Some customers run this welding carriage without its track, steered by a guide arm. I need the piece on the front that takes the arm.

The arm is bright flat bar, 16 mm high and 5 mm thick, drawn to size or just under. It lies level across the front of the carriage and slides through to set its length. A separate flat cover will close the holder from the front and clamp the arm.

The carriage's front face has two M6 threads. Take the outer one, 9.5 mm deep, as datum: the other is 22.5 mm toward the carriage's middle and 4 mm higher, and goes through a 6 mm wall with free space behind it. The arm's centre line is level with the datum. The face ends 6.5 mm outboard of the datum, and a wheel turns 10 mm behind that plane. An end stop's housing stands on the same face, its axis 60.5 mm toward the middle from the datum and 16.5 mm below it. Its round nose is 18 mm in diameter, has a 2.75 mm wall and stands out 22 mm.

The arm brings in at most 20 N from the hose. Dust and spatter. The holder is painted. 300 a year.

The arm has to pass over both mounting screws, and that sets the depth. I mill the holder from 6061, 56.5 mm long with its lug: a block of 38 x 32 x 14 mm with a channel 16.15 mm high and 5.15 mm deep in its front, both within 0.05 mm. A channel of 16 x 5 mm would leave a full-size bar no play, either in height or under the flat cover. This one leaves it 0.1 to 0.2 mm each way, so bar drawn at or under size slides in it. Paint on the walls would take up that play and jam the arm, so the channel is masked before painting. The cover can't pinch the bar, so it clamps it with a set screw.

The channel's floor is 8.85 mm from the carriage. The outer screw goes through that floor into a pocket 11 mm wide and 6.35 mm deep, so its 6 mm head ends 0.35 mm below the arm, or 0.3 mm with the channel milled 5.2 mm deep. The inner thread lies beyond the block, so a lug reaches out to it. The lug is 2.5 mm thick for the same reason: head and lug together stay at 8.5 mm. M6x10 screws then have 7.5 mm of thread in the outer hole and the wall's full 6 mm in the inner one.

Above and below the channel, 8 mm lands carry four M3 threads for the cover. The back is flat, so the part that overhangs the face keeps its 10 mm from the wheel.

The arm can't slide past the end stop while the stop's nose is fully round. With the holder centred on its screws, the arm rests in its channel with its lower edge up to 8.1 mm below the datum, and the top of the nose is 7.5 mm below it, so they collide by up to 0.6 mm. I'm asking the end stop's designer for a flat 1.5 mm deep along the top of the nose, which leaves 1.25 mm of wall and at least 0.9 mm of air under a level arm, or 0.6 mm if the holder sits low in its 6.6 mm screw holes. Those holes also let the holder tilt by 1.5 degrees, which would drop the arm 1.3 mm at the nose, onto the flat. So the holder is set level along its top edge before its screws are tightened.

CAD program (CadQuery, mm):

```python
"""Guide holder, from the middle of the block's back: x points outboard, y up and z forward, away from the carriage.

The datum, the outer M6 thread, is at GUIDE_INNER_SCREW; the thread nearer the carriage's middle is at GUIDE_LUG.
"""

import cadquery as cq

SIDES = (1, -1)
PITCH = {3: 0.5, 4: 0.7, 5: 0.8, 6: 1.0, 8: 1.25, 10: 1.5}  # ISO 261 coarse
TAP_DRILL = {3: 2.5, 4: 3.3, 5: 4.2, 6: 5.0, 8: 6.8, 10: 8.5}
CLEAR = {3: 3.4, 4: 4.5, 5: 5.5, 6: 6.6, 8: 9.0}  # ISO 273 medium
POINT = 0.3  # height of a drill's point for each mm of diameter
GUIDE_SIZE = (38, 32, 14)
GUIDE_CHANNEL, GUIDE_LUG, GUIDE_LUG_T = (16.15, 5.15), (-31, 4), 2.5  # the channel, within 0.05, slides on 16 x 5 bar and is masked before painting
GUIDE_SCREWS = [(a * 14, b * 11.6) for a in SIDES for b in SIDES]
GUIDE_INNER_SCREW = (-8.5, 0)


def tapped(size, depth):
    core, deep = TAP_DRILL[size], depth + 2.5 * PITCH[size]
    return (
        cq.Workplane("XZ")
        .polyline([
            (0, 0),
            (size / 2, 0),
            (size / 2, -depth),
            (core / 2, -depth),
            (core / 2, -deep),
            (0, -deep - POINT * core),
        ])
        .close()
        .revolve(360, (0, 0), (0, 1))
    )


(w, h, t), (channel_h, channel_t), (u, v) = GUIDE_SIZE, GUIDE_CHANNEL, GUIDE_LUG

block = (
    cq.Workplane("XY", origin=(0, 0, GUIDE_LUG_T))
    .rect(w, h)
    .extrude(t - GUIDE_LUG_T)
    .edges("|Z")
    .fillet(0.5)
)

lug = [(-w / 2, v + 6.5), (u - 6.5, v + 6.5), (u - 6.5, v - 6.5), (-w / 2, v - 6.5)]
plate = (
    cq.Workplane("XY")
    .polyline([(w / 2, -h / 2), (w / 2, h / 2), (-w / 2, h / 2), *lug, (-w / 2, -h / 2)])
    .close()
    .extrude(GUIDE_LUG_T)
)
plate = plate.edges("|Z").edges("<Y or >Y").fillet(0.5)
plate = plate.edges("|Z").edges("<X").fillet(6)
plate = (
    plate.edges("|Z")
    .edges(cq.selectors.BoxSelector((-w / 2 - 0.1, v - 6.6, -1), (-w / 2 + 0.1, v + 6.6, GUIDE_LUG_T + 1)))
    .fillet(4.2)
)

# takes the guide arm of the trackless carriage
channel = cq.Workplane("XY", origin=(0, 0, t - channel_t)).rect(w + 2, channel_h).extrude(channel_t + 1)
holder = plate.union(block).cut(channel)

holder = (
    holder.copyWorkplane(cq.Workplane("XY", origin=(0, 0, GUIDE_LUG_T)))
    .pushPoints([GUIDE_LUG])
    .hole(CLEAR[6])
)
holder = (
    holder.copyWorkplane(cq.Workplane("XY", origin=(0, 0, t - channel_t)))
    .pushPoints([GUIDE_INNER_SCREW])
    .cboreHole(CLEAR[6], 11, t - channel_t - GUIDE_LUG_T)
)
for x, y in GUIDE_SCREWS:
    holder = holder.cut(tapped(3, 6).translate((x, y, t)))

result = holder
```
